Job: pass the turn of a toy plow's axle on to a rod that lifts the tail wheel.

With the axle's axis as datum, and the plow raised, the rod's end sits 7 mm forward and 26 mm up. The rod is 1.6 mm wire, which hooks through the arm and turns in it. It pulls with up to 22 N, roughly square to the arm.

The axle is 4 mm round rod. Where the arm belongs it is pinched, over a length of 1.5 mm, to a flat of 5.2 x 2.5 mm that stands upright when the plow is raised. The arm must not turn on it. Once the arm is on, the axle is pinched wider on both sides of it, to 6.2 x 2.1 mm, so that it can't slide off the flat. The axle turns by 15°.

Everything gets a coat of enamel and sees sand. The yearly need is 50,000.

This is a flat arm with a hole at each end, so it is pierced and blanked from 1.5 mm DC01, just the length of the axle's flat.

The hole at the axle is a 4.1 mm circle with a 5.2 x 2.5 mm slot across it. The circle passes the round rod and the slot sits on the flat, so the arm can't turn. The eye is 75° up from level while the flat is upright, so the slot is cut 15° off the arm's line.

The eye is 26.9 mm out and 1.9 mm across, 0.3 mm over the wire, to leave room for enamel and sand.

The arm tapers from about 9 mm at the axle to under 8 mm at the eye. Bending at the axle is 22 x 26.9 / 18.3 = 32 MPa, so soft sheet is enough.

The model, in FreeCAD:

```python
"""Drive arm, lying along X from the axle's axis; on the raised plow it is turned 75° up from level."""

from math import atan2, degrees

import FreeCAD as App
import Part
from FreeCAD import Vector

T = 1.5  # sheet of frame, levers and arms
AXLE = 4
WIRE_HOLE = 1.9
KEY = (5.2, 2.5)
BOSS_R = 4.5
ARM_R = 4
DRIVE_EYE = Vector(7, 26, 0)


def heading(v):
    return degrees(atan2(v.y, v.x))


def upright_edges(shape):
    return [e for e in shape.Edges if abs(e.tangentAt(e.FirstParameter).z) > 0.99]


def key_section(width, thickness, turn):
    """A flat of the land axle, seen from a piece that is turned so far from level."""
    flat = Part.makeBox(width, thickness, T, Vector(-width / 2, -thickness / 2, 0))
    flat = flat.makeFillet(0.6, upright_edges(flat))
    return flat.rotated(Vector(0, 0, 0), Vector(0, 0, 1), 90 - turn)


def keyhole(eye):
    """It passes the round axle, and sits on an upright flat when the arm points to its eye."""
    return Part.makeCylinder((AXLE + 0.1) / 2, T).fuse(key_section(*KEY, heading(eye)))


eye = DRIVE_EYE
d = WIRE_HOLE

outline = Part.makePolygon(
    [
        Vector(-BOSS_R, BOSS_R + 0.1, 0),
        Vector(eye.Length + ARM_R, ARM_R - 0.1, 0),
        Vector(eye.Length + ARM_R, -(ARM_R - 0.1), 0),
        Vector(-BOSS_R, -(BOSS_R + 0.1), 0),
        Vector(-BOSS_R, BOSS_R + 0.1, 0),
    ]
)
arm = Part.Face(outline).extrude(Vector(0, 0, T))
arm = arm.makeFillet(4.4, [e for e in upright_edges(arm) if e.CenterOfMass.x < 0])
arm = arm.makeFillet(3.7, [e for e in upright_edges(arm) if e.CenterOfMass.x > eye.Length])
arm = arm.cut(keyhole(eye))
arm = arm.cut(Part.makeCylinder(d / 2, T, Vector(eye.Length, 0, 0)))

result = arm
Part.show(result)
```
